- Senses overload in a breaker: it bends as it warms and lifts a latch's peg.
- Datum: the front end and lower face of the flat foot it is welded under; x forward, y up, z across from the pole's middle.
- A steel runner is welded below, from x -3.4 to 0.
- The peg, 1.6 mm thick and ending at z 4, is at x 31.5. Its underside is at y 1.0. It must rise 1.1 mm, against about 0.5 N.
- The strip averages about 75 K above 20 °C at 5 A, when it must not trip, and about 105 K at 6.75 A, when it must.
- A heater in a sleeve surrounds it from x 2.6 to 24.2.
- A spring and its seat fill z ±1.8 from x 32 on. At -40 °C the strip must pass beside them.
- While still hot after a trip, it must keep the peg from dropping back under it.
- 400,000 a year.

The peg must rise from 1.0 to 2.1 mm, and the strip's own flex adds about 0.15 mm. So it needs some 2.2 mm of free bend, between the values at 5 A and 6.75 A.

I choose clad strip 0.8 mm thick and 6 mm wide, with the side that grows more underneath. At the peg it bends 20.8e-6 x 31.5² / 0.8 = 0.026 mm/K: 1.9 mm at 5 A and 2.7 mm at 6.75 A. Its stiffness is about 3.3 N/mm.

From x 30.8 only a finger 1.6 mm wide goes on, at z 2.4 to 4. In the cold it sinks past the spring with 0.6 mm to spare.

The end is turned down 3 mm, so a strip that is bent far up still blocks the peg. Only this idle end is bent; the working length stays flat as the mill aged it. The blank is notched and sheared from slit strip.

The model, in CadQuery:

```python
"""Bimetal. It ends in a finger, which passes beside the contact spring and its lug when cold bends the strip back.
The finger is turned down, so that the latch's peg cannot get under a strip that is still hot from a trip.
The axes point as in the brief, whose datum lies at (7, 20.8, -1) here; z 0 is the strip's own middle."""

import cadquery as cq

BIMETAL_T = 0.8
BIMETAL_W = 6
BIMETAL_Y = 20.4
BIMETAL_FOOT = 3.6
BIMETAL_TIP = 40.6
FINGER_FROM, FINGER_W, FINGER_DROP = 37.8, 1.6, 3

half = BIMETAL_T / 2
strip = (
    cq.Workplane("XY")
    .polyline([
        (BIMETAL_FOOT, BIMETAL_Y + half),
        (BIMETAL_TIP + half, BIMETAL_Y + half),
        (BIMETAL_TIP + half, BIMETAL_Y - FINGER_DROP),
        (BIMETAL_TIP - half, BIMETAL_Y - FINGER_DROP),
        (BIMETAL_TIP - half, BIMETAL_Y - half),
        (BIMETAL_FOOT, BIMETAL_Y - half),
    ])
    .close()
    .extrude(BIMETAL_W / 2, both=True)
    .edges("|Z and >X and >Y")
    .fillet(2 * BIMETAL_T)
    .edges(cq.selectors.NearestToPointSelector((BIMETAL_TIP - half, BIMETAL_Y - half, 0)))
    .fillet(BIMETAL_T)
)

edge = BIMETAL_W / 2 - FINGER_W
beside_finger = (
    cq.Workplane("XZ", origin=(0, BIMETAL_Y, 0))
    .polyline([
        (FINGER_FROM, -BIMETAL_W),
        (BIMETAL_TIP + 1, -BIMETAL_W),
        (BIMETAL_TIP + 1, edge),
        (FINGER_FROM, edge),
    ])
    .close()
    .extrude(FINGER_DROP, both=True)
    .edges("|Y and <X and >Z")
    .fillet(BIMETAL_T / 2)
)

result = strip.cut(beside_finger)
```
